On a small tracked robot, this part hangs a drive motor and its wheel under a flat deck. 400 are needed a year, for left and right sides. Datum: the axle, at the motor's mounting face; outward is positive.

- Motor: 25 mm across, boss 7 x 2.5 mm, two M3 threads 17 mm apart. Screws may enter 4 mm. The motor sits turned 45° one way on the left and the other way on the right, so its plug faces up and to the rear.
- Deck: 2 mm sheet, underside 34.15 mm above the axle. Holes of 5.5 mm at 13 mm fore and aft, 4.5 mm inward; one of 4.5 mm on the axle's line, 0.5 mm inward.
- Wheel: 48 mm across, inner face 4.5 mm outward, with a 31 mm recess.
- Floor: 24.85 mm below the axle.
- Loads: 27 N at the wheel, 14 mm outward; 0.85 N m motor torque.
- Axle square to travel within 0.15°.

The middle deck hole lies only 0.5 mm inside the motor's face, where bent sheet would have its bend. So this is an L-shaped block milled from 6061 bar.

The web is 3 mm thick. An M3 x 6 screw then enters the motor by 3 mm, 1 mm short of its limit, and the screw heads, 1.65 mm high, reach just into the wheel's recess. Stress is small: 27 N x 12.5 mm on a 38 x 3 mm section is 6 MPa. The web ends 14 mm below the axle, almost 11 mm off the floor.

The head is 12 mm high and takes M4 threads 7.5 mm deep in blind holes. Round the outer two stand collars of 5.44 mm, 1.5 mm high, which stay below the deck's top. With 0.06 mm of play over 26 mm they hold the axle within 0.13°.

Four motor holes, two used at a time, let one part serve both sides.

The model, in OpenSCAD:

```openscad
// Motor bracket.

$fn = 96;

DECK_T = 2;
DECK_TOP = 61;
DECK_Z = DECK_TOP - DECK_T;
M3_CLEAR = 3.4;
GUIDE_D = 5.5;  // the deck's two outer holes, which take the collars
BELT_WEB = 1;
BELT_TOOTH = 1.2;
WHEEL_D = 45.3;
AXLE_Z = WHEEL_D / 2 + BELT_WEB + BELT_TOOTH;
LEAD_IN = 0.3;
BRACKET_W = 38;
BRACKET_WEB = 3;
BRACKET_Y = 79.5;
BRACKET_UP = DECK_Z - AXLE_Z;
BRACKET_DOWN = 14;
BRACKET_R = 10;
BRACKET_HEAD = 12;
BRACKET_REACH = 9;
BRACKET_SCREWS = [[-13, 75], [0, 79], [13, 75]];
BRACKET_TAP = 7.5;
BRACKET_DRILL = 9;
COLLARS = [BRACKET_SCREWS[0], BRACKET_SCREWS[2]];  // they hold an axle square within 0.15 degrees
COLLAR_PLAY = 0.06;
COLLAR_H = 1.5;
MOTOR_HOLES = 17;
MOTOR_PILOT = 7.1;
MOTOR_TURN = 45;
core = 3.3;  // M4
eps = 0.01;

// Height of a 118 degree drill's point.
function point(d) = d / 2 / tan(59);

module bracket_outline(top = BRACKET_UP) {
    hull() {
        for (side = [-1, 1])
            translate([side * (BRACKET_W / 2 - BRACKET_R), BRACKET_R - BRACKET_DOWN])
                circle(BRACKET_R);
        translate([-BRACKET_W / 2, 0])
            square([BRACKET_W, top]);
    }
}

module motor_bracket_holes() {
    circle(d = MOTOR_PILOT);
    for (i = [0:3])
        rotate(MOTOR_TURN + i * 90)
            translate([MOTOR_HOLES / 2, 0])
                circle(d = M3_CLEAR);
}

// Places children on the bracket's top face, with z pointing up out of it.
module on_top(places) {
    for (p = places)
        translate([p[0], BRACKET_UP, p[1] - BRACKET_Y])
            rotate([-90, 0, 0])
                children();
}

module collar() {
    r = (GUIDE_D - COLLAR_PLAY) / 2;
    rotate_extrude()
        polygon([
            [0, -eps], [r, -eps], [r, COLLAR_H - LEAD_IN],
            [r - LEAD_IN, COLLAR_H], [0, COLLAR_H]
        ]);
}

module screw_hole() {
    rotate_extrude()
        polygon([
            [0, -BRACKET_DRILL - point(core)],
            [core / 2, -BRACKET_DRILL],
            [core / 2, -BRACKET_TAP],
            [2, -BRACKET_TAP],
            [2, BRACKET_TAP],
            [0, BRACKET_TAP]
        ]);
}

difference() {
    union() {
        linear_extrude(BRACKET_WEB)
            difference() {
                bracket_outline();
                motor_bracket_holes();
            }
        translate([-BRACKET_W / 2, BRACKET_UP - BRACKET_HEAD, -BRACKET_REACH])
            cube([BRACKET_W, BRACKET_HEAD, BRACKET_REACH + BRACKET_WEB]);
        on_top(COLLARS) collar();
    }
    on_top(BRACKET_SCREWS) screw_hole();
}
```
